A counterbalanced glass carrier needs ballast on both sides, just behind its battery bay.

- At least 90 kg in all, half on each side.
- One person must be able to lift each piece: 15 kg at most.
- Datum: the centre line, the floor, and the rear face of the bay's wall. Two M12 studs stand out of that wall on each side, at x = ±187, 340 and 480 mm above the floor.
- The studs are 240 mm long. Their nuts can clamp a stack between 194 and 206 mm.
- A lift cylinder's barrel reaches out to x = ±121. A cover's hem lies 560 mm above the floor.
- On each side a rear cover begins 203 mm behind the wall. Its top sheet lies 557 to 560 mm above the floor.
- Rain and knocks. Cost per kilogram matters more than looks.
- Enough pieces for 60 machines a year.

Ballast is bought by weight, so I look for a stock section that needs almost no work. Flat bar of 120 x 50 mm in S235, sawn to 275 mm, weighs 12.8 kg with its holes. Four pieces a side make 200 mm, in the middle of what the nuts can clamp. But the bar's rolling tolerance, 1.5 mm either way, can make that 206 mm, and the stack then runs 3 mm into the rear cover. Both covers' front edges must move back by 5 mm, to 208 mm behind the wall, before they are made. The model draws only the weight, so it lacks this change to the covers. Eight pieces give 103 kg. The long edges stay as rolled, and only the burrs come off: sawing and drilling do not round an edge, and an 8 mm rounding would mean milling every piece, to make it just 0.1 kg lighter.

The bar stands upright. It is centred on the studs and reaches from x = 127 to 247, which leaves 6 mm to the cylinder. Its top comes level with the hem at 560 mm.

Two plain 13.5 mm holes, 55 and 195 mm from the lower end, slide over the M12 studs. All the pieces are alike, painted against the rain, and fit either side. Castings would need a pattern and still have to be drilled.

The model, in CadQuery:

```python
"""Side weight. The origin is the middle of its lower end, 285 mm above the floor; Y runs along the studs, and Z up."""

import cadquery as cq

CLEAR = {3: 3.4, 4: 4.5, 5: 5.5, 6: 6.6, 8: 9, 10: 11, 12: 13.5, 16: 17.5}  # ISO 273, medium
DECK_Z = 560
WEIGHT_W = 120
WEIGHT_T = 50
WEIGHT_Z = 285
WEIGHT_RODS = (340, 480)

result = (
    cq.Workplane("XY")
    .rect(WEIGHT_W, WEIGHT_T)
    .extrude(DECK_Z - WEIGHT_Z)  # flat bar, with its long edges as rolled
    .copyWorkplane(cq.Workplane("XZ"))
    .pushPoints([(0, z - WEIGHT_Z) for z in WEIGHT_RODS])
    .circle(CLEAR[12] / 2)
    .extrude(WEIGHT_T, both=True, combine="cut")
)
```
